- A sprung latch that holds a feeder on its table. It must snap on when the feeder is pushed forward, keep drawing it forward, and let go under a straight rearward pull. There is no release lever.
- Datum: the pivot, a 5 mm pin across the feeder.
- Table bar: 10 mm round, centre 81.5 ahead of the pivot and 24.5 below it.
- Frame slot: 4.5 wide, from 78 ahead to 28 behind, open below. Its flat roof, 7 above the pivot, is the stop both ways. The sole is 7 below the pivot.
- Spring: 9 mm across, 16 behind the pivot, its lower end 2 below pivot level. It pushes down with about 160 N latched and 200 N fully open.
- Shaking pulls rearward with 16 N. The operator may pull with 200 N.
- Dry, sometimes oily; sliding contact at every change.
- Quantity: 300 a year.

The latch needs a sloping contact that wears slowly. A flat profile holds every feature, so I laser cut it from 4 mm C45, ream the pivot to 5.2, then harden and blacken it.

The toe points forward under the table bar, and its top falls 25° towards the shank. The spring lifts the toe, so the bar slides down the ramp and the feeder is drawn home. The ramp's normal passes 63.5 mm from the pivot: 160 × 16 / 63.5 = 40 N on the ramp, or 40 × sin 25° = 17 N forward before friction helps. That beats the 16 N of shaking. The latched toe stays about 0.8 mm short of its stop, so the spring always loads the bar.

A 2 mm radius on the tip lets the bar push the toe down on entry.

The weakest section is the 3 mm floor of the spring notch: 200 × 5 / (4 × 3² / 6) = 167 MPa, safe in hardened C45. The shank is 14 mm wide and the lever 10 mm high; a jammed 200 N pull, 29 mm below the pivot, bends the lever with at most 200 × 29 / 67 = 87 MPa.

CAD program (CadQuery, mm):

```python
"""Hook. Sprung latch: the table's bar lies halfway up the ramp and holds the toe 0.8 off its stop, so the feeder is drawn home.

It holds 37 N oiled, against 16 N of shaking; dry, a push of 55 to 70 N latches it and a pull of 70 to 100 N frees it."""

from math import radians, tan
import cadquery as cq

HOOK_T, HOOK_DROP, SHANK_X, SHANK_W, TOE_L, TOE_T, BARB, CREST_L, RAMP = 4, 29, -74, 14, 17, 6, 3, 4.5, 25
TABLE_BAR = 10  # the feeder table's latch bar, centred 81.5 ahead of the pivot and 24.5 below it; x runs rearward from the pivot, y up
PIVOT_H = 7
PIVOT_BORE = 5.2
LEVER_H = 10
TAIL_L = 25
TAIL_H = 5.2
SLOT_DEPTH = 14
SPRING_X = 16
SPRING_FITTED = 13
SPRING_BORE, SPRING_DEPTH = 10, 18
SPRING_SEAT = SPRING_DEPTH - SPRING_FITTED - PIVOT_H


def corner(x, y):
    return cq.selectors.NearestToPointSelector((x, y, HOOK_T / 2))


sole, edge, pad = -PIVOT_H - HOOK_DROP, LEVER_H / 2, SLOT_DEPTH - PIVOT_H
heel, tip, crest = SHANK_X + SHANK_W, SHANK_X - TOE_L, sole + TOE_T + BARB
left, right = SPRING_X - SPRING_BORE / 2, SPRING_X + SPRING_BORE / 2
throat = crest - (TOE_L - CREST_L) * tan(radians(RAMP))
toe = [(SHANK_X, throat, TABLE_BAR / 2), (tip + CREST_L, crest, 2), (tip, crest, 2), (tip + 5, sole, 6), (heel, sole, 2)]
lever = [(heel, -edge, 2), (TAIL_L, -edge, 2), (TAIL_L, TAIL_H, 0), (right, TAIL_H, 0), (right, SPRING_SEAT, 0.5),
         (left, SPRING_SEAT, 0.5), (left, edge, 0), (heel, edge, 2), (heel - 4, pad, 0), (SHANK_X, pad, 1)]

hook = cq.Workplane("XY").polyline([(x, y) for x, y, _ in toe + lever]).close().extrude(HOOK_T)
for x, y, r in toe + lever:
    if r:
        hook = hook.edges(corner(x, y)).fillet(r)

result = hook.faces(">Z").workplane(origin=(0, 0, 0)).hole(PIVOT_BORE)
```
